Each terminal of a storage cell ends in an M6 × 1 male thread that clamps a busbar. Design the threaded part, which is held in an aluminium 6061-T6 foot that carries the current.

Measure from the busbar's seat on top of the foot. A 6.1 mm bore runs down 3.4 mm and opens into a counterbore, 9 mm across and 1.6 mm deep, open from below. The part goes in from there before the foot is welded to the cell's pole, whose face then lies 5.2 mm below the seat.

Above the seat come a 2 mm busbar with a 6.4 mm hole and a flange nut 6 mm high. For transport a soft cap is pushed on instead; its bore is 5.5 mm.

The nut is tightened to 6 N·m and the busbar may pull up with 700 N; the part must neither turn nor pull through. Indoor use, −20 to 55 °C, 15 years. Two per cell make 20 million a year.

At 6 N·m the nut pulls with about 6 / (0.2 × 0.006) = 5 kN, far above the busbar's 700 N. Over the M6 thread's 20.1 mm² that is 249 MPa. Soft 304 would stretch, so the wire must be drawn hard enough for class 70, which yields at 450 MPa. Stainless steel also needs no plating for 15 years indoors. Cold heading and thread rolling suit 20 million a year.

The head is 1.6 mm high and fills the counterbore's depth, 0.2 mm clear of the pole. It bears on 32.3 mm² of the foot: 5000 / 32.3 = 155 MPa, which 6061-T6 withstands.

To stop it turning, the head is knurled to 9.25 mm and pressed into the 9 mm counterbore. The full 6 N·m would put 6000 / 4.5 = 1,330 N on its 34 mm² edge, or 39 MPa.

The overall length of 15 mm leaves 10 mm above the seat: 2 for the bar, 6 for the nut and 2 spare. A 0.6 mm chamfer at the tip starts nut and cap.

The model, in FreeCAD:

```python
"""Stud, drawn upward from the underside of its head; the busbar's seat lies at Z = 5."""

import FreeCAD as App
import Part
from FreeCAD import Vector

EDGE = 0.2
STUD_D = 6
STUD_L = 15
STUD_CHAMFER = 0.6
STUD_HEAD_D = 9
STUD_HEAD_H = 1.6
KNURL_GRIP = 0.25

head = Part.makeCylinder((STUD_HEAD_D + KNURL_GRIP) / 2, STUD_HEAD_H)
head = head.makeChamfer(EDGE, [e for e in head.Edges if isinstance(e.Curve, Part.Circle)])

shank = Part.makeCylinder(STUD_D / 2, STUD_L)
top = [e for e in shank.Edges if e.BoundBox.ZMin > STUD_L - 0.01]
shank = shank.makeChamfer(STUD_CHAMFER, top)

result = head.fuse(shank).removeSplitter()
Part.show(result)
```
